- Job: spread the slit end of a drive tube from inside, so that it grips the sleeve around it.
- Datum: the tube's end face; depths run into the tube.
- Tube: stainless, 17 mm bore, slit 28 mm deep.
- End washer: lies against the datum face, with a 6.6 mm hole.
- Cone: steel, threaded M6, 14 mm long, growing from 12.8 to 15.8 mm with depth.
- Screw: M6, through the washer, tightened to 7 kN. It draws the cone toward the datum.
- Torque through the grip: 34 Nm peak, reversing, at 9.95 mm radius.
- It must slip in by hand and let go again for service.
- 60 a year.

This piece turns the screw's pull into outward force, so it must open easily and still carry pressure. Aluminium 6061 yields to the cone more readily than steel would, and turning suits the shape.

It is 16.8 mm across, 0.2 mm under the tube's bore, and 24 mm long, which keeps it inside the slit length. Two 1 mm slits let it open: one along its whole length and one opposite, 10 mm deep from the datum face. The inner 14 mm is bored to match the cone, from 12.2 to 15.2 mm, which leaves 0.8 mm of wall at the mouth. The first 10 mm has only a 6.6 mm hole and bears on the washer.

The cone's half angle is 6.1°. With friction of 0.15, 7 kN spreads with 7 / tan(6.1° + 8.5°) = 27 kN, which could hold 27,000 × 0.15 × 0.00995 = 40 Nm. Bending the part open uses some of that, and the second slit keeps it small. The first 10 mm has a 5.1 mm wall, which with the long slit alone would yield opposite it before it had opened by the 0.2 mm of play. At 276 MPa that would take 276 × 10 × 5.1² / 4 = 17,900 Nmm, and with the middle of the wall 5.85 mm from the axis, about π × 17,900 / 5.85 = 9,600 N of the spread. The 17.4 kN left would hold 26 Nm, about 8 Nm short of the 34 Nm.

The second slit parts that thick wall, so only the thinner wall around the cone has to bend. It thins from 2.3 to 0.8 mm, and the mean square of its thickness is 2.59 mm². Even if it yields all along, it takes 276 × 14 × 2.59 / 4 = 2,500 Nmm, and with its middle about 7.5 mm from the axis, π × 2,500 / 7.5 = 1,050 N. The 26 kN left could hold 26,000 × 0.15 × 0.00995 = 39 Nm. Even so, the full 34 Nm is not assured and needs a test.

The cone's 6.1° is less than the 8.5° of friction, so it stays wedged when the screw is loosened. For service, back the screw off two turns and tap its head to drive the cone free.

The part in build123d (millimetres):

```python
"""Large expander."""

from build123d import *

CENTRE_TUBE = (20, 1.5)
EXPANDER_L = 24
CONE_L = 14
CONE_TAPER = 3
CONE_WALL = 0.8
EXPANDER_SLIT = 1
EXPANDER_PLAY = 0.2
CLEARANCE = {3: 3.4, 4: 4.5, 5: 5.5, 6: 6.6}
UP = (Align.CENTER, Align.CENTER, Align.MIN)


def half_section(outside, inside=None):
    """Half of a turned piece, from two chains of (diameter, z) or (diameter, z, radius of the arc that ends there)."""
    inside = inside or [(0, outside[0][1]), (0, outside[-1][1])]
    with BuildSketch(Plane.XZ) as sketch:
        with BuildLine():
            for chain in (outside, inside, (outside[0][:2], inside[0][:2]), (outside[-1][:2], inside[-1][:2])):
                for a, b in zip(chain, chain[1:]):
                    start, end = (a[0] / 2, a[1]), (b[0] / 2, b[1])
                    if len(b) > 2:
                        RadiusArc(start, end, b[2])
                    elif start != end:
                        Line(start, end)
        make_face()
    return sketch.sketch


def plain(d, z0, z1, edge=0.0):
    """A cylindrical chain; edge chamfers a shaft's ends, or, if negative, a bore's mouths."""
    return [(d - 2 * edge, z0), (d, z0 + abs(edge)), (d, z1 - abs(edge)), (d - 2 * edge, z1)] if edge else [(d, z0), (d, z1)]


def expander_d(tube):
    return tube[0] - 2 * tube[1] - EXPANDER_PLAY


def expander_profile(tube):
    mouth = expander_d(tube) - 2 * CONE_WALL
    return (plain(expander_d(tube), 0, EXPANDER_L, 0.3),
            [*plain(CLEARANCE[6], 0, EXPANDER_L - CONE_L), (mouth - CONE_TAPER, EXPANDER_L - CONE_L), (mouth, EXPANDER_L)])


tube = CENTRE_TUBE

with BuildPart() as expander:
    revolve(half_section(*expander_profile(tube)), Axis.Z)
    with Locations((tube[0] / 2, 0, 0)):
        Box(tube[0], EXPANDER_SLIT, EXPANDER_L, align=UP, mode=Mode.SUBTRACT)
    # A second slit parts the thick end, so that only the thinner wall around the cone has to bend
    with Locations((-tube[0] / 2, 0, 0)):
        Box(tube[0], EXPANDER_SLIT, EXPANDER_L - CONE_L, align=UP, mode=Mode.SUBTRACT)

result = expander.part
```
